Design one wall that serves as both the left and the right side of a 90 mm long bait box, 40,000 a year. It stands on the floor (height 0) and its top is the rim, at 45 mm. Inner faces are 39 mm apart; the box may be 55 mm wide.

The wall guides a lid that slides out at the front. The lid's edge is a tongue 2.2 mm thick with its underside at 39.5 mm, reaching 1.75 mm past the wall's inner face, or 2.15 mm when the lid shifts sideways. A sprung lug on the tongue, of 3 mm radius, reaches 3 mm past that face. Shut, it sits 1 mm ahead of mid-length and should be slack. Once the lid moves, the wall should press it in by 0.6 mm.

Both end walls are glued against the inner face. The rear one can fill any opening left at its end. Expect damp, and 50 N down from the tongue.

One piece for both sides means that it must be the same from either end. So the groove runs right through, and the notch for the lug sits exactly at mid-length.

The wall is bamboo, 5.5 mm thick, with the grain lengthwise. The groove starts at 39.5 mm and is 2.5 mm high, giving the tongue 0.3 mm of play under a 3 mm lip. It is 2.4 mm deep: the shifted tongue still clears the floor, and the lug is pressed in by 0.6 mm.

The notch goes 0.8 mm deeper, so with the lid centred the lug rests slack, just clear of the front slope. Behind it 2.3 mm of wall remains; a 4 mm board would leave only 0.8 mm.

After crosscutting, a 2.5 mm disc cutter makes the groove in one pass and then sinks the notch, which takes the disc's 6 mm radius. The outer edges are eased to 0.4 mm.

The model, in OpenSCAD:

```openscad
// Side wall. Grain along x, with the lid groove in the +y face.

$fn = 96;

LENGTH = 90;
WALL = 5.5;
WALL_HEIGHT = 45;
EDGE_RADIUS = 0.4;  // the outer edges are eased when the glued box is sanded flush
LIP = 3;
GROOVE_WIDTH = 2.5;
GROOVE_DEPTH = 2.4;
GROOVE_Z = WALL_HEIGHT - LIP - GROOVE_WIDTH;  // lower flank, on which the lid rides
NOTCH_RADIUS = 6;
NOTCH_DEPTH = 0.8;
eps = 0.01;

// Eased edges: all but those of the inner face and of the foot
module side() {
    hull() {
        translate([-LENGTH / 2, -WALL / 2 + EDGE_RADIUS, 0])
            cube([LENGTH, WALL - EDGE_RADIUS, WALL_HEIGHT - EDGE_RADIUS]);
        for (x = [-1, 1] * (LENGTH / 2 - EDGE_RADIUS))
            translate([x, -WALL / 2 + EDGE_RADIUS, 0]) {
                cylinder(r = EDGE_RADIUS, h = WALL_HEIGHT - EDGE_RADIUS);
                translate([0, 0, WALL_HEIGHT - EDGE_RADIUS]) {
                    sphere(r = EDGE_RADIUS);
                    rotate([-90, 0, 0])
                        cylinder(r = EDGE_RADIUS, h = WALL - EDGE_RADIUS);
                }
            }
    }
}

// Lid groove
module groove() {
    translate([-LENGTH / 2 - eps, WALL / 2 - GROOVE_DEPTH, GROOVE_Z])
        cube([LENGTH + 2 * eps, GROOVE_DEPTH + eps, GROOVE_WIDTH]);
}

// Notch for the lid's lug
module notch() {
    translate([0, WALL / 2 - GROOVE_DEPTH - NOTCH_DEPTH + NOTCH_RADIUS, GROOVE_Z])
        cylinder(r = NOTCH_RADIUS, h = GROOVE_WIDTH);
}

difference() {
    side();
    groove();
    notch();
}
```
